Please design the pivot shaft for the latch that keeps a circuit breaker closed. The latch is 15 mm thick with a 32 mm bore. It is fixed on the shaft's middle, which is the datum, and turns with it through 13.5°.

Two steel plates carry the shaft. Their inner faces are at ±60 mm and their outer faces at ±85 mm; nothing may stand out beyond these. Each plate holds a needle bearing for an 18 mm journal, from 60 to 80 mm; behind it a 22 mm hole runs on to the outer face. The bearings have no inner rings, so the needles run on the shaft itself. The plates also have to keep the shaft from wandering sideways.

The latch passes 13 kN to the shaft, square to its axis, for as long as the breaker is closed. A small solenoid then has to turn it, so friction matters. It runs greased, in a closed cabinet at -20 to +40 °C. One per breaker, 200 a year.

The needles fix the journals at 18 mm, but the middle must be thicker. With 6.5 kN at each bearing, 70 mm out, the middle sees 455 N m. That is 141 MPa at 32 mm, while an 18 mm shaft would see 795 MPa.

Because the journals are the bearings' races, they must be hard and smooth. I turn the shaft from 16MnCr5, case harden it, and grind the journals and the latch's seat.

- **Latch seat:** 32.04 mm across and only 17 mm long. The rest of the body is 31.5 mm, so the latch slides on freely and is pressed only over the last stretch.
- **Shoulders:** at ±59.5 mm, which leaves 0.5 mm to each plate.
- **Grooves:** beside each shoulder, 2 mm wide and 0.3 mm deep, where the grinding wheel runs out. Bending there is 6.5 kN x 10.5 mm on 17.4 mm, or 132 MPa.
- **Ends:** at ±83 mm, past the needles and inside the plates' outer faces.

The part in CadQuery (millimetres):

```python
"""Trip shaft. Its hardened journals are the races of two NK 18/20."""

import cadquery as cq

TIGHT = 0.02
MECH_GAP = 60
PLATE_T = 25
MECH_OUT = MECH_GAP + PLATE_T
LATCH_T = 15
LATCH_JOURNAL = 18
RELIEF_DEEP = 0.3
TRIP_BORE = 32


def latch_seat(bore, z):
    """The short tight length of a latch's shaft."""
    r, seat, half = bore / 2 - 0.25, bore / 2 + TIGHT, LATCH_T / 2 + 1
    return [(r, z - half - 1), (seat, z - half), (seat, z + half), (r, z + half + 1)]


def wheel_relief(side):
    """The groove in which the wheel runs out, between a latch shaft's shoulder and its journal."""
    r, near, far = LATCH_JOURNAL / 2, side * (MECH_GAP - 0.5), side * (MECH_GAP + 1.5)
    return [(r - RELIEF_DEEP, near), (r - RELIEF_DEEP, far), (r, far)]


r, journal, shoulder, end = TRIP_BORE / 2 - 0.25, LATCH_JOURNAL / 2, MECH_GAP - 0.5, MECH_OUT - 2


def side(s):
    """One end of the shaft's section, from the shoulder out to the axis, with its chamfers."""
    return [
        (r, s * (shoulder - 0.5)),
        (r - 0.5, s * shoulder),
        *wheel_relief(s),
        (journal, s * (end - 1)),
        (journal - 1, s * end),
        (0, s * end),
    ]


result = (
    cq.Workplane("XZ")
    .polyline(side(-1)[::-1] + latch_seat(TRIP_BORE, 0) + side(1))
    .close()
    .revolve(360, (0, 0, 0), (0, 1, 0))
)
```
